A spring holds a centrifuge's lid hooks shut. To open the lid, a small gearmotor lifts the hooks' lever, and this part turns the motor's rotation into that lift.

Datum: the motor shaft's axis and the far face of the plate that the motor is screwed to.
- Shaft 6 mm with a flat 0.5 mm deep, which starts 2.9 mm from the plate and ends at 12. A push-on ring will hold the part.
- Screw heads stand 1.7 mm off the plate.
- The lever is a 3 mm hardened steel plate, 3.2 to 6.2 mm from the plate. Its flat edge is 11 mm from the axis with the hooks shut, and must then be free.
- With the hooks withdrawn the edge is 16.6 mm from the axis and presses with about 65 N.
- The hooks must stay withdrawn with the motor off.
- It runs dry, a few dozen times a day.

3,000 a year.

The lever needs a smallest radius under 11 mm and a largest of 16.6. A plain eccentric disc does both: 26.6 mm across, with its centre 3.3 mm off the shaft, it reaches from 10 to 16.6. That leaves 1 mm of air under the lever when the hooks are shut. At full lift the push passes straight through the shaft, so the spring has no lever to turn it back with the motor off.

Acetal slides on hardened steel without grease, and 65 N over a 3 mm edge presses it with about 40 MPa, under its yield. Moulding gives the D-shaped bore in the same shot, 0.06 mm under the shaft for a light press.

The disc is 6 mm thick, so it covers the lever's whole thickness. A solid one would sink as it cools, so it is cored from one side: a 2.4 mm rim, a 2.5 mm web and a hub round the shaft.

The model, in build123d:

```python
"""Cam. z = 0 is its cored face, 2.9 mm from the plate, where the shaft's flat starts; z points away from the motor."""

import math
from build123d import *

LOCK_SWING = 22
TAIL = 15
CAM_AT = (20, -26)
CAM_T = 6
CAM_LOW = -CAM_AT[1] - TAIL - 1  # 1 mm clear of the lever's edge with the hooks shut
CAM_HIGH = CAM_AT[0] * math.sin(math.radians(LOCK_SWING)) - CAM_AT[1] * math.cos(math.radians(LOCK_SWING)) - TAIL
UP = (Align.CENTER, Align.CENTER, Align.MIN)


def d_shape(d, flat):
    with BuildSketch(mode=Mode.PRIVATE) as shape:
        Circle(d / 2)
        split(bisect_by=Plane.XZ.offset(flat - d / 2))
    return shape.sketch


r, throw = (CAM_HIGH + CAM_LOW) / 2, (CAM_HIGH - CAM_LOW) / 2
with BuildPart() as cam:
    with Locations((0, throw)):
        Cone(r + 0.02, r - 0.04, CAM_T, align=UP)
        Cone(r - 2.4, r - 2.6, CAM_T - 2.5, align=UP, mode=Mode.SUBTRACT)
    Cone(5.3, 5.5, CAM_T - 1, align=UP)
    with BuildSketch():  # D shaft of 6
        add(d_shape(5.94, 0.5))
    extrude(amount=CAM_T, mode=Mode.SUBTRACT)

result = cam.part
```
